The first link of a door closer's folding arm joins the closer's shaft to the elbow. Heights are from the shaft's shoulder.
- Shaft: 8.9 mm square, 6 mm long, above a shoulder 11.2 mm in diameter. An M6 flange screw, 14.2 mm across, clamps the arm.
- The body's top face is at 0.5 mm and reaches 138 mm from the shaft. Round the shaft it has a 25 mm recess. The arm sweeps over it.
- Elbow pin: 250 mm from the shaft and parallel to it. Its shoulder sits at 25 mm; its 7 mm tail passes through the arm and is riveted underneath.
- Torque up to 48 N m at the shaft.
- With the door shut, the forearm folds back to 7 degrees from the arm. It can then pull with 1.3 kN at height 33 mm, with 42 N m on the shaft.
- White, weatherproof, 100,000 a year.

The folded pull governs. Its line lies 28.5 mm above the middle of the hub end, so 1.3 kN bends the arm flatwise with 38 N m, which would be about 320 MPa in a straight arm. But the crank's first bend starts at the boss, and with a middle radius of only 7 mm it raises the stress on its inside about 1.4 times, to 450 MPa. Sideways bending adds about 100. That is too much for untreated C45, and also for the usual quenched and tempered C45 with its yield of 490 MPa, so the arm is quenched and tempered to a yield of at least 650 MPa.

I drop-forge it, because one blow shapes the crank, the boss and the rounded edges together. The section is 22 × 6 mm, with 14 degrees of draft from a parting that follows the crank. The crank climbs 17.5 mm at 70 degrees, close to the hub, and brings the outer end up to the pin's shoulder.

A boss, 15 mm across at its seat, sits on the shaft's shoulder and holds the arm 1 mm clear of the body. The 9 mm square is broached and the 7.1 mm pin hole drilled before hardening. It is zinc plated 8 µm thick and then powder coated, with the square, the pin hole and the faces under the screw, on the shaft's shoulder and under the pin's shoulder and riveted head masked from the powder: the holes have only 0.05 mm of play on each side, which the coat would fill, and a clamped coat creeps and slackens the screw and the pin. The zinc leaves 0.04 mm of that play and keeps the masked places from rusting.

The part in FreeCAD (millimetres):

```python
"""Main arm. The shaft is the z axis, and its shoulder is at z = 27, so heights here are 27 more than in the brief."""

import FreeCAD as App
import Part
from FreeCAD import Vector
from math import cos, radians, sin, tan

SHOULDER_Y = 27
SQUARE = 9
ARM_L = 250
ARM_W = 22
ARM_T = 6
ARM_EDGE_R = 2.5
ARM_DRAFT = 14
ARM_Y, CRANK_ANGLE, CRANK_R = 46, 70, 7
HUB_Y, CRANK_AT = 28.5, 12
BOSS_D = 17  # seats on the shaft's shoulder, round a square hole
PIN_TAIL = 7

Z_AXIS = Vector(0, 0, 1)


def arm_line():
    """The middle of the cranked main arm, seen from its edge."""
    low, high = HUB_Y + ARM_T / 2, ARM_Y + ARM_T / 2
    angle = radians(CRANK_ANGLE)
    run = (high - low) / tan(angle)
    trim = CRANK_R * tan(angle / 2)  # from each corner to the ends of its bend
    dx, dz = trim * cos(angle), trim * sin(angle)
    mid_x, mid_z = CRANK_R * sin(angle / 2), CRANK_R * (1 - cos(angle / 2))

    start = Vector(0, 0, low)
    a = Vector(CRANK_AT - trim, 0, low)
    b = Vector(CRANK_AT + dx, 0, low + dz)
    c = Vector(CRANK_AT + run - dx, 0, high - dz)
    d = Vector(CRANK_AT + run + trim, 0, high)
    end = Vector(ARM_L, 0, high)
    return Part.Wire([
        Part.LineSegment(start, a).toShape(),
        Part.Arc(a, a + Vector(mid_x, 0, mid_z), b).toShape(),
        Part.LineSegment(b, c).toShape(),
        Part.Arc(c, d - Vector(mid_x, 0, mid_z), d).toShape(),
        Part.LineSegment(d, end).toShape(),
    ])


def arm_section():
    """Rounded edges that slope away from the dies' parting."""
    w, t = ARM_W / 2, ARM_T / 2
    face = w - t * tan(radians(ARM_DRAFT))
    trim = ARM_EDGE_R * tan(radians(90 - ARM_DRAFT) / 2)

    def rounding(side, up):
        points = []
        for angle in ARM_DRAFT, (90 + ARM_DRAFT) / 2, 90:
            y = face - trim + ARM_EDGE_R * cos(radians(angle))
            z = t - ARM_EDGE_R + ARM_EDGE_R * sin(radians(angle))
            points.append(Vector(0, side * y, up * z))
        return points

    right, left = Vector(0, w, 0), Vector(0, -w, 0)
    a, b, c = rounding(1, 1)
    f, e, d = rounding(-1, 1)
    g, h, i = rounding(-1, -1)
    m, k, j = rounding(1, -1)
    return Part.Face(Part.Wire([
        Part.LineSegment(right, a).toShape(),
        Part.Arc(a, b, c).toShape(),
        Part.LineSegment(c, d).toShape(),
        Part.Arc(d, e, f).toShape(),
        Part.LineSegment(f, left).toShape(),
        Part.LineSegment(left, g).toShape(),
        Part.Arc(g, h, i).toShape(),
        Part.LineSegment(i, j).toShape(),
        Part.Arc(j, k, m).toShape(),
        Part.LineSegment(m, right).toShape(),
    ]))


def arm_forging():
    section = arm_section()
    profile = section.translated(Vector(0, 0, HUB_Y + ARM_T / 2)).OuterWire
    forging = arm_line().makePipeShell([profile], True, False)

    half_box = Part.makeBox(ARM_W, ARM_W, 2 * ARM_T, Vector(-ARM_W / 2, 0, -ARM_T))
    half = section.common(half_box).Faces[0]
    for x, y, turn in (0, HUB_Y, 0), (ARM_L, ARM_Y, 180):  # round ends
        end = half.revolve(Vector(0, 0, 0), Z_AXIS, 180)
        end.rotate(Vector(0, 0, 0), Z_AXIS, turn)
        end.translate(Vector(x, 0, y + ARM_T / 2))
        forging = forging.fuse(end)
    boss = Part.makeCone(BOSS_D / 2 - 1, BOSS_D / 2, ARM_T / 2, Vector(0, 0, SHOULDER_Y))
    return forging.fuse(boss).removeSplitter()


holes = [
    Part.makeBox(SQUARE, SQUARE, ARM_Y + ARM_T, Vector(-SQUARE / 2, -SQUARE / 2, 0)),
    Part.makeCylinder(PIN_TAIL / 2 + 0.05, ARM_Y + ARM_T, Vector(ARM_L, 0, 0)),
]

result = arm_forging().cut(holes).removeSplitter()
Part.show(result)
```
